- Cup under the removable water tank of a garment steamer. It opens the tank's valve, passes water to the boiler and is the low point where scale is rinsed out.
- Datum: cup axis, z 0 at the cup's inner floor; x right, y back, in mm.
- Tank valve: its stem must land at z 39.5, pressing with 1.9 N. The tank's cap, 48.2 across, comes down to z 51.8, and its narrower guide and ports to z 43.5.
- Tray above: underside at z 54.5, with a socket of 66.7 bore for an O-ring 62 x 3 at z 50.
- Feed tube: 10 bore, along +x, axis at z 12, end at x 36.
- Drain cap at the back: axis at z 12, for a 28 spout with a thread of 4 pitch, mouth at y 59.9.
- Posts: (±40, -18), z 7.8, 3.5 screws.
- Water up to 100 °C, almost no pressure.
- 200,000 needed yearly.

PP stands hot water and scale, and moulding makes cup, pin, barb, spout and ears in one piece with no joints to seal.

The cup is 58 mm wide inside at the top, so the tank's cap enters with room all round. A pin rises from the floor to z 39.5 and lifts the valve's stem. It is 12 mm thick at the root and cored from below to keep the wall even.

The spout's bore is 23.4 mm at the mouth, and its lowest line starts 0.7 mm above the cup's floor and falls outward, so nearly all the water and loose scale run out.

Twelve ribs outside carry the O-ring and centre the cup in its socket. The cup ends 0.5 mm below the tray, so the ring makes the seal and heights need not match exactly.

Two slides form the bores of barb and spout, together with their sealing faces.

CAD program (FreeCAD, mm):

```python
"""Tank seat. The feed's low point: scale settles here and is rinsed out through the spout at the back."""

from math import radians, tan
import FreeCAD as App
import Part
from FreeCAD import Vector

WALL, THIN = 2.5, 2.2  # large and small mouldings
SQUEEZED = 1.2
BARB_L = 5
SHELF_Z = 132
TRAY_Z = 97
TANK_Y = 103
NECK_L = 37
THREAD_PITCH = 4
CAP_Z = SHELF_Z - NECK_L - SQUEEZED
STEM_Z = CAP_Z - 14.3
SEAT_Z, SEAT_R, SEAT_PORT, SEAT_EARS = 40, 31, 12, [(-40, -18), (40, -18)]
SEAT_TOP, SEAT_SEAL_Z = TRAY_Z - WALL - 0.5, TRAY_Z - 7
DRAIN_Y = 164.5
DRAIN_R = 14
DRAIN_THREAD_H = 0.7
DRAIN_MOUTH = 1.6
FLANGE_T = 4.2
FEED_D = (15, 10)
FEED_BORE = 7.8
CLEARANCE_HOLE = 4

Z_AXIS = Vector(0, 0, 1)


def lean(depth, degrees=1):
    return abs(depth) * tan(radians(degrees))


def place(shape, placement):
    placed = shape.copy()
    placed.Placement = placement.multiply(shape.Placement)
    return placed


def polygon(points):
    return Part.makePolygon(points + points[:1])


def turned(*points):
    """An outline of (radius, z) revolved about z."""
    face = Part.Face(polygon([Vector(r, 0, z) for r, z in points]))
    return Part.makeSolid(face.revolve(Vector(0, 0, 0), Z_AXIS, 360))


def peg(d, z0, z1, draft=1):
    """A boss or hole that is d across at z0 and narrows toward z1."""
    return turned((0, z0), (d / 2, z0), (d / 2 - lean(z1 - z0, draft), z1), (0, z1))


def rectangle(x, y, z, radius=0):
    """A centred rectangle at height z, with rounded corners if a radius is given."""
    cx, cy = x / 2 - radius, y / 2 - radius
    corners = [Vector(cx, cy, z), Vector(-cx, cy, z), Vector(-cx, -cy, z), Vector(cx, -cy, z)]
    if not radius:
        return polygon(corners)
    arcs = [Part.makeCircle(radius, c, Z_AXIS, 90 * i, 90 * i + 90) for i, c in enumerate(corners)]
    edges = []
    for i, arc in enumerate(arcs):
        edges += [Part.makeLine(arcs[i - 1].Vertexes[-1].Point, arc.Vertexes[0].Point), arc]
    return Part.Wire(edges)


def block(x, y, z0, z1, radius=0, draft=1):
    """A pad or pocket that is x by y at z0 and narrows toward z1."""
    sections = []
    for z, less in ((z0, 0), (z1, lean(z1 - z0, draft))):
        sections.append(rectangle(x - 2 * less, y - 2 * less, z, radius - less if radius else 0))
    return Part.makeLoft(sections, True, True)


def barb(bore, root, tip):
    """A tail for a hose of that bore; a clamp or ferrule lies behind its crest."""
    r = bore / 2
    return turned((0, root), (r + 0.1, root), (r + 0.1, tip - BARB_L), (r + 0.5, tip - BARB_L), (r - 0.2, tip), (0, tip))


def thread(root, crest, z):
    """One and a half turns of a shallow bottle thread."""
    sunk, flank = root + (root - crest) / 2, crest + (root - crest) / 10
    helix = Part.makeHelix(THREAD_PITCH, 1.5 * THREAD_PITCH, root)
    helix.translate(Vector(0, 0, z))
    points = [(sunk, z - 1.3), (flank, z - 0.45), (crest, z), (flank, z + 0.45), (sunk, z + 1.3)]
    profile = polygon([Vector(px, 0, pz) for px, pz in points])
    return Part.Wire(helix.Edges).makePipeShell([profile], True, True)


SEAT_FEED = App.Placement(Vector(0, 0, SEAT_PORT), App.Rotation(Vector(0, 1, 0), 90))
SEAT_DRAIN = App.Placement(Vector(0, DRAIN_Y - TANK_Y, SEAT_PORT), App.Rotation(Vector(1, 0, 0), 90))
SEAT_BARB = (29, 48)


def barb_core(root, tip):
    return peg(FEED_BORE, tip + 1, root - 4, 0.55)


def drain_core():
    return peg(2 * DRAIN_R - 4.6, 0, DRAIN_Y - TANK_Y - 22, 0.6)


def ears(places):
    return block(2 * places[1][0] + 14, 16, FLANGE_T, 0, 7).translated(Vector(0, places[1][1], 0))


top, seal, pin = SEAT_TOP - SEAT_Z, SEAT_SEAL_Z - SEAT_Z, STEM_Z - SEAT_Z

# ribs that carry the O-ring and centre the seat
rib = block(3.8, 2, SEAT_PORT, seal - 1.9, draft=0.6).translated(Vector(SEAT_R + 0.5, 0, 0))
ribs = [rib.rotated(Vector(0, 0, 0), Z_AXIS, 15 + 30 * i) for i in range(12)]

spout = peg(2 * DRAIN_R, DRAIN_MOUTH, DRAIN_Y - TANK_Y - 24, 0).rotated(Vector(0, 0, 0), Z_AXIS, 90)
ear_hole = peg(CLEARANCE_HOLE, SEAT_PORT, SEAT_PORT - FLANGE_T)
ear_holes = [ear_hole.translated(Vector(x, y, 0)) for x, y in SEAT_EARS]

seat = turned((0, -THIN), (SEAT_R + 0.2, -THIN), (SEAT_R + 0.5, SEAT_PORT), (SEAT_R, seal + 1.5), (SEAT_R - 0.8, top), (0, top))
seat = seat.multiFuse(ribs)
seat = seat.fuse(ears(SEAT_EARS).translated(Vector(0, 0, SEAT_PORT - FLANGE_T)))
seat = seat.fuse(place(barb(FEED_D[1], *SEAT_BARB), SEAT_FEED))
seat = seat.fuse(place(spout, SEAT_DRAIN))
seat = seat.fuse(place(thread(DRAIN_R, DRAIN_R + DRAIN_THREAD_H, DRAIN_MOUTH + 2.5), SEAT_DRAIN))
seat = seat.cut(peg(2 * SEAT_R - 4, top, 0, 0.75))
seat = seat.fuse(peg(12, 0, pin))  # lifts the valve
seat = seat.cut(peg(7.8, -THIN, pin - 2))
seat = seat.cut(place(barb_core(*SEAT_BARB), SEAT_FEED))
seat = seat.cut(place(drain_core(), SEAT_DRAIN))
for hole in ear_holes:
    seat = seat.cut(hole)

result = seat.removeSplitter()
Part.show(result)
```
